A model builder pushes this lever onto a miniature servo and hooks a pushrod to it on one side only. One goes into each pack, 300,000 packs a year.

The servo shaft has a 20-tooth spline, 3.9 over the tips and 3.65 at the roots, 2 long. Call the spline's foot height 0 and its tip 2. The case top lies at −0.2 round the shaft, and a boss on it reaches height 0 from 3 mm off the axis. A 1.4 screw with a Ø3.6 washer head goes down into the shaft's end. The arm should stay on by itself while the screw is being fitted.

Pushrod wire is 0.8 thick. Offer three radii between 7 and 12. The servo gives 9.8 mN m rated and 19 mN m stalled, all of which may reach the rod. Indoor use, and every tenth of a gram counts.

The case boss comes level with the spline's foot, so the blade belongs at the top of the hub, at height 2 to 2.8, where it sweeps clear.

The hub is Ø5.3 and 2.8 high. Its splined socket is 0.03 smaller than the shaft, so the arm grips before the screw is in. A 0.8 floor with a 1.6 hole carries the washer head.

The blade is 0.8 thick and 3.4 wide, with 0.9 holes at 7.2, 9.6 and 12. The worst bending at the hub comes from the outer hole: 19 / 12 = 1.6 N on a lever of 9.35 is 15 N mm. The section modulus is 0.8 × 3.4² / 6 = 1.54 mm³, so the stress is 10 MPa, low for nylon.

It is injection moulded, parted on the flat outer face. Blade, hub and spline come from one side, and the gate is at the blade's tip.

CAD program (CadQuery, mm):

```python
"""Single arm, drawn upside down: outer face at z = 0, hub up. The height from the spline's foot is 2.8 - z."""

from math import cos, pi, sin
import cadquery as cq

FIT = 0.05  # a side, the socket's mouth over the spline's tips
LEAD_IN = 0.15
SPLINE_D, SPLINE_ROOT, SPLINE_LENGTH = 3.9, 3.65, 2
SPLINE_TEETH, SPLINE_PRESS = 20, 0.03  # the arms' sockets are this much smaller
HUB_D, HUB_HIGH, ARM_THICK, ARM_WIDTH, ARM_SCREW_HOLE = 5.3, 2.8, 0.8, 3.4, 1.6
LINK_HOLE, LINK_FIRST, LINK_PITCH, ARM_TIP = 0.9, 7.2, 2.4, 1.9


def polar(r, angle):
    return r * cos(angle), r * sin(angle)


def spline_outline(z, press=0):
    """The servo spline, 3.9 across with 20 rounded teeth: the shaft, or an arm's socket."""
    step, tip, root = 2 * pi / SPLINE_TEETH, (SPLINE_D - press) / 2, (SPLINE_ROOT - press) / 2
    middle = (tip + root) / 2
    outline = cq.Workplane("XY", origin=(0, 0, z)).moveTo(*polar(middle, -step / 4))
    for k in range(SPLINE_TEETH):
        a = k * step
        outline = outline.threePointArc(polar(tip, a), polar(middle, a + step / 4))
        outline = outline.threePointArc(polar(root, a + step / 2), polar(middle, a + 3 * step / 4))
    return outline.close()


holes = 3

end = LINK_FIRST + (holes - 1) * LINK_PITCH + ARM_TIP - ARM_WIDTH / 2
arm = (
    cq.Workplane("XY")
    .pushPoints([(end / 2, 0)])
    .slot2D(end + ARM_WIDTH, ARM_WIDTH)
    .pushPoints([(LINK_FIRST + k * LINK_PITCH, 0) for k in range(holes)])
    .circle(LINK_HOLE / 2)
    .extrude(ARM_THICK)
)
socket = spline_outline(HUB_HIGH - SPLINE_LENGTH, SPLINE_PRESS).extrude(SPLINE_LENGTH)

horn = (
    cq.Workplane("XY")
    .circle(HUB_D / 2)
    .extrude(HUB_HIGH)
    .faces(">Z")
    .edges()
    .fillet(LEAD_IN)
    .union(arm)
    .cut(socket)
    .faces(">Z")
    .workplane(origin=(0, 0, HUB_HIGH))
    .cskHole(ARM_SCREW_HOLE, SPLINE_D + 2 * FIT, 90)
)

result = horn
```
